Job: take the torque of a hand crank from its shaft and drive a pinion four times as fast. The pinion is steel, with 19 teeth, module 1, 20° pressure angle, at 47.5 mm centres.

Take the gear's outer face as datum. The pinion's teeth cover the first 8.15 mm inward. The shaft is 9.95 mm and carries a 3 mm cross pin, 24 mm long, centred 2.25 mm in from the datum. It is a slotted spring pin, and its ends, free of the shaft, can spring out to 3.5 mm. The gear slides onto shaft and pin from the inner side. A second gear lies against its inner face, 10 mm from the datum, and is driven through three 4 mm pegs on a 16 mm radius that reach 6.25 mm in.

Worst torque is 8.1 N m, from 150 N on the crank. Teeth are lightly oiled. 5,000 a year, from a mould that opens in two halves.

Four times 19 gives 76 teeth. Moulding them in acetal saves cutting, and acetal runs well on steel with little oil. The worst tooth force is 8.1 / 0.038 = 213 N over 8.15 mm of face. That is 61 MPa if one tooth took it at its tip; with the load shared I expect about 35 MPa, to be tested. Both figures are for rounded tooth roots; at sharp corners acetal would crack first. So the roots have a 0.3 mm radius, which still clears the pinion's tips.

The drive pin lies in an open slot across the hub, 3.6 mm wide at its floor and 4 mm deep, so the gear pushes on along the shaft. Walls beside the slot back up the pin. The slot's size comes from the pin's sprung ends. A floor 3.2 mm wide would give only 3.25 mm at the pin's middle, so ends of 3.5 mm would wedge the walls apart by 0.25 mm. The ends also reach 2.25 + 1.75 = 4 mm in, so a slot 3.75 mm deep would hold the gear 0.25 mm too far inward. At 4 mm, 2.25 mm of web is left under the slot.

A solid 10 mm disc would sink and warp in the mould. Pockets from both faces leave a 2.5 mm web in the middle and 2.75 mm under the tooth roots, with six ribs on the outer side. Three 4.1 mm holes through the web take the pegs. Pockets, slot and bore are drafted, and all open along the axis.

The model, in build123d:

```python
"""Crank gear."""

from math import acos, cos, degrees, radians, sin, tan
from build123d import *

def polar(r, angle, at=(0, 0)):
    return at[0] + r * cos(radians(angle)), at[1] + r * sin(radians(angle))


MODULE = 1
PRESSURE_ANGLE = 20
MOULD_LASH = 0.1
ROOT_R = 0.3  # acetal would crack at sharp tooth roots
CRANK_Z = 76
PIN = 3
GEAR_W = 10
GEAR_WALL = 2.5
GEAR_BORE = 10.05
GEAR_HUB = 14.5
RIBS, PEG_D, PEG_R, PEGS, DRIVE_PIN_L, PIN_SPREAD = 6, 4, 16, 3, 24, 0.6
PIN_SINK = 0.25  # with PIN_SPREAD, room for the spring pin's ends, up to 3.5 thick


def outline(*corners):
    """A polygon; a corner (x, y, r) is rounded."""
    with BuildSketch() as sketch:
        Polygon(*[c[:2] for c in corners], align=None)
        for x, y, r in (c for c in corners if len(c) == 3):
            fillet(sketch.vertices().sort_by_distance((x, y, 0))[0], r)
    return sketch.sketch


def turned(*corners):
    """An outline of (radius, z) revolved about z."""
    with BuildPart() as part:
        with BuildSketch(Plane.XZ):
            add(outline(*corners))
        revolve(axis=Axis.Z)
    return part.part


def prism(shape, plane, start, end):
    """A sketch extruded between two distances from a plane."""
    with BuildPart() as part:
        with BuildSketch(plane.offset(start)):
            add(shape)
        extrude(amount=end - start)
    return part.part


def teeth(z, lash, module=MODULE, tip=None, point=None, only=None):
    """An involute gear's outline with tooth 0 on +x. If point is given, each tooth ends in a point at that radius."""
    pitch = module * z / 2
    base, root, tip = pitch * cos(radians(PRESSURE_ANGLE)), pitch - 1.25 * module, tip or pitch + module
    roll = lambda r: degrees(tan(acos(base / r)) - acos(base / r))
    flank = lambda r, side: polar(r, side * (90 / z - degrees(lash / 2 / pitch) + roll(pitch) - roll(max(r, base))))
    start = max(base, root - 0.1)
    with BuildSketch() as tooth:
        with BuildLine():
            for side in (-1, 1):
                ThreePointArc(*[flank(r, side) for r in (start, (start + tip) / 2, tip)])
            (Polyline if point else ThreePointArc)(flank(tip, -1), (point or tip, 0), flank(tip, 1))
            Polyline(flank(start, 1), flank(root - 0.5, 1), flank(root - 0.5, -1), flank(start, -1))
        make_face()
    with BuildSketch() as gear:
        Circle(root)
        with Locations(*[Rot(0, 0, 360 * k / z) for k in only or range(z)]):
            add(tooth.sketch)
        fillet([v for v in gear.vertices() if v.center().length < pitch], ROOT_R)
    return gear.sketch


def recess(r0, r1, face, floor):
    """A drafted ring pocket in a moulding."""
    lean = 0.03 * abs(floor - face)
    return turned((r0, face), (r1, face), (r1 - lean, floor, 0.6), (r0 + lean, floor, 0.6))


def core_pins(d, start, parting, end):
    """A moulded bore, drafted both ways from the parting."""
    return turned((0, start), *[(d / 2 + 0.01 * abs(z - parting), z) for z in sorted({start, parting, end})], (0, end))


rim, depth = MODULE * CRANK_Z / 2 - 4, (GEAR_W - GEAR_WALL) / 2
crown, cheek = DRIVE_PIN_L / 2, PIN / 2 + GEAR_WALL
with BuildPart() as pockets:
    add(recess(crown, rim, 0, depth))
    with PolarLocations(0, RIBS, 180 / RIBS):
        add(prism(outline((-0.7, 0), (0.7, 0), (0.8, depth), (-0.8, depth)), Plane.YZ, 0, rim + 1), mode=Mode.SUBTRACT)
with BuildPart() as hub_pockets:  # they leave a wall along each side of the drive pin
    add(recess(GEAR_HUB / 2, crown - GEAR_WALL, 0, depth))
    add(prism(outline((-cheek, 0), (cheek, 0), (cheek + 0.1, depth), (-cheek - 0.1, depth)), Plane.YZ, -crown, crown), mode=Mode.SUBTRACT)
with BuildPart() as gear:
    add(prism(teeth(CRANK_Z, MOULD_LASH), Plane.XY, 0, GEAR_W))
    add([pockets.part, hub_pockets.part, recess(GEAR_HUB / 2, rim, GEAR_W, GEAR_W - depth)], mode=Mode.SUBTRACT)
    with BuildSketch(Plane.XY.offset(depth + PIN_SINK)):  # slot for the drive pin
        Rectangle(DRIVE_PIN_L + 2, PIN + PIN_SPREAD)
    extrude(amount=-(depth + PIN_SINK), taper=-1, mode=Mode.SUBTRACT)
    add(core_pins(GEAR_BORE, 0, GEAR_W / 2, GEAR_W), mode=Mode.SUBTRACT)
    with PolarLocations(PEG_R, PEGS):
        Hole(PEG_D / 2 + 0.05)

result = gear.part
```
